Design the end piece that joins a robot's upper-arm tube to its shoulder joint.

The joint's face is z = 0 and the tube runs along +z. In the face are a centring bore, 160 across and 4.5 deep, 24 M6 threads on a 184 circle (every 15° from 7.5°) and a 6 mm dowel on that circle at 90°, standing 6 proud. The joint is 208 across.

The tube is aluminium, 130 outside and 120 inside, with a drawn tolerance of 0.15. It begins at z = 30 and is bonded on in a jig; a 6 mm pin through its wall at z = 52.5 must secure it, at 180°, where the tube has a 6.6 mm hole.

A rubber cover 2.5 thick hides the bolts and must finish within the joint's outline. It snaps on by a bead 3 high at the joint face. Leads pass through the middle.

Bending: 940 N m standing, 1,530 N m peak. Quantity: 300 a year.

At the peak the most loaded of 24 bolts takes 2 × 1,530 / (24 × 0.092) = 1.4 kN. That is small for an M6, so a 5 mm seat under each head is enough. The heads sit in 11 mm counterbores, below the cone.

A spigot 45 mm long enters the tube with 0.25 mm of glue gap a side, which takes up the tube's tolerance while the jig sets the line. Carried as shear along the bond, 1,530 N m gives about 3 MPa. The pin's hole is 5.98 mm, so the pin is tight in the flange.

The body is a cone, 202 mm across at the rim and 130 mm at the tube, so the rubber cover finishes at 207 mm. A 0.6 mm step, 3 mm above the face, catches the cover's bead.

The bore is 109.5 mm and widens toward the joint for the leads. Every main surface is round, so the piece is turned from 6061-T6, then drilled.

The model, in CadQuery:

```python
"""Shoulder flange."""

import cadquery as cq

LEAD = 0.5  # lead-in chamfer of bores and spigots
TIGHT, SLIP = 0.02, 0.03  # a dowel's hole is reamed so much under in one piece and over in the other
BARB = 0.6  # catch of a spring clip or a rubber bead
CLEAR = {3: 3.4, 4: 4.5, 5: 5.5, 6: 6.6, 8: 9, 16: 17.5}
HEAD = {3: 5.5, 4: 7, 5: 8.5, 6: 10, 8: 13, 16: 24}

SPIGOT = 4  # pilot of every link face
r, pilot, play = 104, 160, 0.1
pcd, bolts, screw, dowel = 184, 24, 6, 6
tube_d, tube_wall = 130, 5
TUBE_LAP, TUBE_PIN, SPIGOT_WALL, FLANGE_SEAT, COLLAR_T, COLLAR_BEAD = 45, 6, 5, 5, 2.5, 3
GLUE_GAP = 0.25
SHOULDER_CONE = (17, 30)  # height of the rim and of the whole cone

rim_h, cone_h = SHOULDER_CONE


def tube_spigot():
    """The end of a flange that is bonded into a link tube, from its shoulder round to its bore."""
    r = tube_d / 2 - tube_wall - GLUE_GAP
    top = cone_h + TUBE_LAP
    return [(r, cone_h), (r, top - 1), (r - 1, top), (r - SPIGOT_WALL + LEAD, top), (r - SPIGOT_WALL, top - LEAD)]


def pilot_spigot():
    r = (pilot - play) / 2
    return [(r - 5, -SPIGOT), (r - LEAD, -SPIGOT), (r, LEAD - SPIGOT), (r, 0)]


def flange_cone():
    """The outside of a tube flange, with the step under which its collar's bead catches."""
    rim = r - 0.5 - COLLAR_T
    return [(rim - BARB, LEAD), (rim - BARB, COLLAR_BEAD), (rim, COLLAR_BEAD), (rim, rim_h - COLLAR_T), (tube_d / 2, cone_h - COLLAR_T)]


def tube_flange_outline():
    spigot, outside = tube_spigot(), flange_cone()
    return [*pilot_spigot(), (outside[0][0] - LEAD, 0), *outside, (tube_d / 2, cone_h), *spigot, (spigot[-1][0], cone_h / 2)]


flange = (
    cq.Workplane("XZ")
    .polyline(tube_flange_outline())
    .close()
    .revolve(360, (0, 0), (0, 1))
)

# sunk bolts, evenly round their circle, the first half a pitch from the x axis
flange = (
    flange.copyWorkplane(cq.Workplane("XY", origin=(0, 0, cone_h)))
    .polarArray(pcd / 2, 180 / bolts, 360, bolts)
    .cboreHole(CLEAR[screw], HEAD[screw] + 1, cone_h - FLANGE_SEAT)
)

# blind dowel hole with a drill's point
dowel_d, dowel_depth = dowel + SLIP, dowel + 1.5
dowel_hole = (
    cq.Workplane("XZ", origin=(0, pcd / 2, 0))
    .polyline([(0, 0), (dowel_d / 2, 0), (dowel_d / 2, dowel_depth), (0, dowel_depth + 0.3 * dowel_d)])
    .close()
    .revolve(360, (0, 0), (0, 1))
)

# hole for the tube's pin, through one side of the spigot
pin_hole = (
    cq.Workplane("YZ", origin=(-tube_d / 2, 0, cone_h + TUBE_LAP / 2))
    .circle((TUBE_PIN - TIGHT) / 2)
    .extrude(tube_wall + SPIGOT_WALL + 2)
)

result = flange.cut(dowel_hole).cut(pin_hole)
```
